The cover of a robot's electronics housing closes its top, sloping rear and sides, 3,000 times a year. Places count from the shoulder axis with x to the rear, heights from the housing's floor. The chassis below is 97 mm wide, begins at x = -56, and takes M4 screws in its sides at x = -48, 28 and 129 high. A flat rear panel at x = 132 ends 90 high; its M3 screws sit at y = -41, 32 and 70 high. A separate piece, welded on, forms the side at +y below 90.5, because the press brake can't close a channel deeper than its width. An M32 conduit fitting stands on the axis, its seat 163 high, and a 16 mm lamp at (28, -30). An arm swings beneath, 12 mm below the floor. From x = 56 to the rear the floor lies in a seat, 101 mm wide between rims that reach 9 high. A fan blows in 35 m³/h, which must leave at the top, partly through a 92 mm screen with M3 fixings on an 82.5 mm square.

The cover is laser-cut from 1.5 mm DC01, bent four times, and powder coated after welding. The roof is 100 mm wide. The side at -y runs to its full depth, while the one at +y stops 72.5 mm below the roof, so the brake can still fold it. The other bends make the 45° rear slope and a tab for the rear panel's screws.

The front part of the deep side ends 5 mm below the floor and leaves 7 mm to the arm.

Warm air leaves by 21 slots of 5 x 6 mm high on each side and 24 of 5 x 20 mm in the slope, 3,660 mm² in all. At 35 m³/h that is 2.7 m/s, before the screen's share is taken off. Four 3 mm holes in the slope take pressed studs for the screen. Holes of 32.4 and 16.3 mm take conduit fitting and lamp.

CAD program (FreeCAD, mm):

```python
"""Housing cover. Its z counts from 240 mm below the housing's floor."""

import math
import FreeCAD as App
import Part
from FreeCAD import Vector

CLEAR = {2.5: 2.9, 3: 3.4, 4: 4.5, 5: 5.5, 6: 6.6, 8: 9}
CLINCH = {3: {"hole": 4.2, "body": 6.3, "high": 1.5}, 4: {"hole": 5.4, "body": 7.9, "high": 2}}  # self-clinching nuts
REAR = 132
NECK_TOP = 234
PANEL_SCREW_Y, TAB_SCREW_Z = 41, (272, 310)
SEAT_FRONT = 56
SEAT_FLOOR = 240
SHEET = 1.5
HOUSING_FRONT, HOUSING_HALF, HOUSING_LOW, TOP, SLOPE_X = -56, 50, 235, 403, 61
PANEL_TOP = 330
VENT_W, VENT_H, VENT_PITCH, VENT_X, VENT_ROWS = 5, 6, 10, -36, ((390, 10), (380, 11))
SCREEN_HOLES = [(x, y) for x in (-41.25, 41.25) for y in (-41.25, 41.25)]
SIDE_SCREW_X, SIDE_SCREW_Z = -48, (268, 369)
LAMP_AT = (28, -30)
XZ = App.Rotation(Vector(1, 0, 0), 90)
YZ = App.Rotation(Vector(1, 1, 1), 120)
SLOPE = App.Placement(Vector(SLOPE_X, 0, TOP), App.Rotation(Vector(0, 1, 0), 45))
SLOPE_VENTS = App.Placement(SLOPE.multVec(Vector((REAR - SLOPE_X) / math.sqrt(2) + 2, 0, 0)), SLOPE.Rotation)
SIDE_SCREWS = [(SIDE_SCREW_X, z) for z in SIDE_SCREW_Z]
TAB_SCREWS = [(y, z) for y in (-PANEL_SCREW_Y, PANEL_SCREW_Y) for z in TAB_SCREW_Z]


def outline(points, plane):
    """A polygon on a plane; a third number rounds that corner."""
    corners = [Vector(p[0], p[1], 0) for p in points]
    stops = []
    for i, p in enumerate(points):
        corner = corners[i]
        if len(p) > 2:
            r = p[2]
            back = (corners[i - 1] - corner).normalize()
            ahead = (corners[(i + 1) % len(corners)] - corner).normalize()
            angle = back.getAngle(ahead) / 2
            reach = r / math.tan(angle)
            middle = corner + (back + ahead).normalize() * (r / math.sin(angle) - r)
            stops.append((corner + back * reach, middle, corner + ahead * reach))
        else:
            stops.append((corner,))
    edges = []
    for stop, after in zip(stops, stops[1:] + stops[:1]):
        if len(stop) == 3:
            edges.append(Part.Arc(*stop).toShape())
        edges.append(Part.LineSegment(stop[-1], after[0]).toShape())
    return Part.Face(Part.Wire(edges)).transformed(plane.toMatrix())


def height(z):
    return App.Placement(Vector(0, 0, z), App.Rotation())


def bent(points, t, plane):
    """Section of bent sheet: one face follows the points, the metal lies to their left, and the inside radius is t."""
    path = [Vector(x, y, 0) for x, y in points]
    ways = [(b - a).normalize() for a, b in zip(path, path[1:])]
    near, far = [], []
    for p, a, b in zip(path, ways[:1] + ways, ways + ways[-1:]):
        q = p + Vector(-a.y - b.y, a.x + b.x, 0) * (t / (1 + a.dot(b)))
        turn = round(a.cross(b).z, 9)
        near.append((p.x, p.y, 2 * t if turn > 0 else t) if turn else (p.x, p.y))
        far.append((q.x, q.y, t if turn > 0 else 2 * t) if turn else (q.x, q.y))
    return outline(near + far[::-1], plane)


def drill(plane, points, d, depth):
    """Cylinders for holes that go from a plane into the piece."""
    down = plane.Rotation.multVec(Vector(0, 0, -1))
    return [Part.makeCylinder(d / 2, depth, plane.multVec(Vector(x, y, 0)), down) for x, y in points]


def housing_shell():
    t, half, run = SHEET, HOUSING_HALF, REAR - SLOPE_X
    side = [(HOUSING_FRONT, HOUSING_LOW), (SEAT_FRONT - 1, HOUSING_LOW), (SEAT_FRONT - 1, SEAT_FLOOR + 1), (REAR - 4, SEAT_FLOOR + 1),
            (REAR - 4, TOP - run + 4), (SLOPE_X + 4, TOP - 4), (HOUSING_FRONT, TOP - 4)]

    top = bent([(half, TOP - 9), (half, TOP), (-half, TOP), (-half, TOP - 9)], t, App.Placement(Vector(HOUSING_FRONT, 0, 0), YZ))
    top = top.extrude(Vector(SLOPE_X - 3 - HOUSING_FRONT, 0, 0))
    w = half - 2 * t - 0.5
    slope = bent([(REAR, TOP - run), (SLOPE_X, TOP), (0, TOP)], t, App.Placement(Vector(0, w, 0), XZ))
    slope = slope.extrude(Vector(0, -2 * w, 0))
    w = half - t - 0.5
    wide = Part.makeBox(run * math.sqrt(2) - 6, 2 * w, t, Vector(6, -w, -t)).transformed(SLOPE.toMatrix())
    pieces = [slope, wide]
    for s in (-1, 1):
        pieces.append(outline(side, App.Placement(Vector(0, s * half, 0), XZ)).extrude(Vector(0, -s * t, 0)))
        tab = [(REAR, s * (PANEL_SCREW_Y - 6)), (REAR, s * half), (REAR - 9, s * half)][::s]
        pieces.append(bent(tab, t, height(SEAT_FLOOR + 4)).extrude(Vector(0, 0, PANEL_TOP - SEAT_FLOOR - 5)))
    cover = top.multiFuse(pieces).removeSplitter()

    cuts = []
    for z, count in VENT_ROWS:
        for k in range(count):
            corner = Vector(VENT_X + k * VENT_PITCH - VENT_W / 2, -half, z - VENT_H / 2)
            cuts.append(Part.makeBox(VENT_W, 2 * half, VENT_H, corner))
    for i in range(8):
        for y in (-26, 0, 26):
            vent = Part.makeBox(VENT_W, 20, t, Vector((i - 3.5) * VENT_PITCH - VENT_W / 2, y - 10, -t))
            cuts.append(vent.transformed(SLOPE_VENTS.toMatrix()))
    cuts += drill(SLOPE_VENTS, SCREEN_HOLES, 3, t)
    cuts += drill(App.Placement(Vector(0, -half, 0), XZ), SIDE_SCREWS, CLEAR[4], 2 * half)
    cuts += drill(App.Placement(Vector(REAR, 0, 0), YZ), TAB_SCREWS, CLINCH[3]["hole"], t)
    cuts += drill(height(TOP), [(0, 0)], 32.4, t)  # M32 conduit fitting
    cuts += drill(height(TOP), [LAMP_AT], 16.3, t)
    return cover.cut(cuts)


def far_side():
    # The brake can't close so deep a channel, so this part of the cover is cut apart and welded on
    return Part.makeBox(250, 25, PANEL_TOP + 0.5 - NECK_TOP, Vector(HOUSING_FRONT - 9, HOUSING_HALF - 20, NECK_TOP))


result = housing_shell().cut(far_side()).removeSplitter()
Part.show(result)
```
